A slewing ring with outside teeth turns a cage in a laboratory. This part is the upright wall of one half of the gear's cover. It keeps fingers and cables off the teeth.

Heights are from the top face of the fixed pedestal under the ring; angles are from the line to the drive pinion.

- Pedestal: Ø314, with M4 threads in its side at 45° and 135°, 5 mm below the top. A wider foot begins 11 mm below the top. Eight M10 cap screws hold it down, on a Ø338 circle at 22.5° and every 45° from there; their Ø16 heads reach to 1 mm below the top.
- Teeth: tip diameter 306.
- Turning screw heads reach 72 mm up. A flat half-ring lid with 5 mm of foam under it closes the wall at the top, and must stay below 82 mm.
- The pinion's own guard is 87 mm wide, centred on the 0° line, and needs its own opening.
- A second half meets this one at 180°.
- The half comes off sideways for service, toward 90°, once the stop plate and its three pillars on that side are off. The drive plate stays on, 82 mm up, over the half's end by the pinion. Dry indoor room; one a year.

The wall only has to keep hands and cables out, so 1.5 mm DC01 sheet is enough. It is laser-cut as a flat strip with its two tongues and their 4.5 mm holes, then rolled; a single piece needs no tool.

The inner radius is 157.2 mm: 0.2 mm over the pedestal, which locates it, and 4.2 mm off the teeth.

The strip is 78 mm high and begins level with the pedestal's top. Only two tongues, 20 mm wide, lap the pedestal by 10 mm; they take the screws and stay 1 mm above the foot. The strip ends 78 mm up, so the lid's foam clears the turning screw heads by 1 mm.

It starts at 16.4°, where the opening's half width is 44.5 mm, 1 mm more than the guard's. It stops 0.5 mm short of the 180° line, so the two halves never jam. It is painted after the lid has been welded on.

The tongues let the half come off sideways. An edge that lapped the pedestal all round would hang 9 mm below the tops of the foot's screw heads and meet them after 2.5 mm, and under the drive plate a 1.5 mm lid has only 2.5 mm to rise. The tongues pass between the heads, and the rest of the edge passes 1 mm over them. The gap that this leaves at the pedestal's edge is about 1 mm, too small for a finger.

The model, in build123d:

```python
"""Left cover band. z = 0 is its tongues' lower edge, 10 mm below the pedestal's top; +X points to the drive pinion."""

from math import asin, degrees
from build123d import *

BASE_T = 20
PEDESTAL_D, PEDESTAL_H = 314, 20
RACE_Z = BASE_T + PEDESTAL_H
COVER_Z, COVER_H, COVER_T, COVER_SCREW_Z = RACE_Z - 10, 88, 1.5, RACE_Z - 5
COVER_R = PEDESTAL_D / 2 + 0.2
COVER_SEAM = 0.5
COVER_TONGUE_W = 20  # round each screw; the rest of the lower edge passes over the heads on the pedestal's foot
NOSE_R = 42
NOSE_PLAY = 1
COVER_NOTCH_Y = NOSE_R + COVER_T + NOSE_PLAY
COVER_GAP = degrees(asin(COVER_NOTCH_Y / COVER_R))
COVER_SPAN = 180 - COVER_GAP - degrees(COVER_SEAM / COVER_R)
COVER_STARTS = (COVER_GAP, 360 - COVER_GAP - COVER_SPAN)  # of the left and the right half
COVER_SCREWS = ((45, 135), (225, 315))
CLEAR = {3: 3.4, 4: 4.5, 5: 5.5, 6: 6.6, 8: 9, 10: 11, 16: 18}


def facing(origin, z_dir, x_dir):
    return Plane(origin=origin, x_dir=x_dir, z_dir=z_dir).location


def station(angle, radius=0):
    """On a ring that lies in XY: z outward, x along the ring, y across it."""
    return Rot(0, 0, angle) * facing((radius, 0, 0), (1, 0, 0), (0, 1, 0))


half = 0

with BuildPart() as band:
    with BuildSketch(Plane.XZ.rotated((0, 0, COVER_STARTS[half]))):
        with Locations((COVER_R, 0)):
            Rectangle(COVER_T, COVER_H, align=Align.MIN)
    revolve(axis=Axis.Z, revolution_arc=COVER_SPAN)
    with BuildSketch():  # all but the tongues ends level with the pedestal's top
        Circle(COVER_R + 4 * COVER_T)
        with Locations(*[Rot(0, 0, a) * Pos(COVER_R, 0, 0) for a in COVER_SCREWS[half]]):
            Rectangle(4 * COVER_T, COVER_TONGUE_W, mode=Mode.SUBTRACT)
    extrude(amount=RACE_Z - COVER_Z, mode=Mode.SUBTRACT)
    with Locations(*[Pos(0, 0, COVER_SCREW_Z - COVER_Z) * station(a, COVER_R) for a in COVER_SCREWS[half]]):
        Cylinder(CLEAR[4] / 2, 4 * COVER_T, mode=Mode.SUBTRACT)

result = band.part
```
